This panel is the left outer wall of an undercounter meat aging fridge; 2,000 are needed a year. Measured in millimetres from its outer face, front plane and lower edge, it is 830 high and 549 deep; at the front it must hold the door gasket's magnet strip, 9 wide and centred 24 in, and offer a free edge 30 in to a plastic clip strip, while the floor's and top's front flanges meet it on 45-degree lines that start at the outer face 75 and 830 up, and the base pan fills the front plane below 75. Floor, top and base pan lay 20 mm laps on its inner face, the back panel covers the rear plane from 226 up, to within 2 of the outer face, a removable grille's M4 screws arrive there 8 in, at 45 and 185 up, and rigid foam bonds behind it above the floor, which steps up from 75 to 224 at 320 behind the front plane, in a damp kitchen.

The magnet rules out austenitic stainless, so the panel is DC01 steel, powder coated with 60 µm after welding. Foam backs the face above the floor and stops it from buckling, and the laps of floor and base pan stiffen the rest, which makes 0.5 mm enough. The largest bare field lies at the rear, 204 mm high between the base pan's lap and the floor, and 229 mm deep: held at its edges, it buckles at about 420 N, while a quarter of the full cabinet's 93 kg is 228 N.

It is one laser-cut blank with two folds of 0.5 mm inside radius. The front flange is 30 mm wide, as the clip strip needs, and covers the magnet, which ends 28.5 mm in. Its ends are mitred 0.15 mm short of the 45-degree lines: the neighbouring flanges then lie in the same plane and the gasket meets no step. Below the lower mitre the flange is cut away for the base pan.

The rear flange is 20 mm wide, which gives the back panel 18 mm of overlap for spot welds. A thread can't hold in 0.5 mm sheet, so two 6 mm holes take M4 rivet nuts for the grille. They are plugged during coating: 60 µm all round would leave 5.88 mm, and the nut's body measures 5.9 mm.

CAD program (FreeCAD, mm):

```python
"""Left side.

x is measured from the cabinet's middle, so the outer face lies at -297.5;
y runs back from the front plane; z is measured from the ground, 15 below the lower edge.
"""

import FreeCAD as App
import Part
from FreeCAD import Vector

SKIN = 0.5
NUT_HOLE = 6
HALF, BASE, SILL, TOP = 297.5, 15, 90, 845
FLANGE, MITRE_GAP = 30, 0.15
BACK = 549
LAP = 20


def prism(points, direction):
    return Part.Face(Part.makePolygon(points + points[:1])).extrude(direction)


def upright_edges(shape, x):
    return [
        e for e in shape.Edges
        if abs(e.Length - (TOP - BASE)) < 1e-4 and all(abs(v.X - x) < 1e-4 for v in e.Vertexes)
    ]


panel = prism(
    [Vector(x, y, BASE) for x, y in [
        (FLANGE - HALF, 0), (-HALF, 0), (-HALF, BACK), (LAP - HALF, BACK),
        (LAP - HALF, BACK - SKIN), (SKIN - HALF, BACK - SKIN), (SKIN - HALF, SKIN), (FLANGE - HALF, SKIN),
    ]],
    Vector(0, 0, TOP - BASE),
)
panel = panel.makeFillet(SKIN, upright_edges(panel, SKIN - HALF))
panel = panel.makeFillet(2 * SKIN, upright_edges(panel, -HALF))

# the front flange's mitres
for z, s, end in ((SILL, 1, BASE), (TOP, -1, TOP)):
    near, far = z + s * (2 * SKIN + MITRE_GAP), z + s * (FLANGE + MITRE_GAP)
    mitre = prism(
        [
            Vector(-HALF, 0, end), Vector(-HALF, 0, near), Vector(2 * SKIN - HALF, 0, near),
            Vector(FLANGE - HALF, 0, far), Vector(FLANGE - HALF, 0, end),
        ],
        Vector(0, 2 * SKIN, 0),
    )
    panel = panel.cut(mitre)

grille_holes = [
    Part.makeCylinder(NUT_HOLE / 2, 6, Vector(8 - HALF, BACK, z), Vector(0, -1, 0))
    for z in (60, 200)
]

result = panel.cut(grille_holes)
Part.show(result)
```
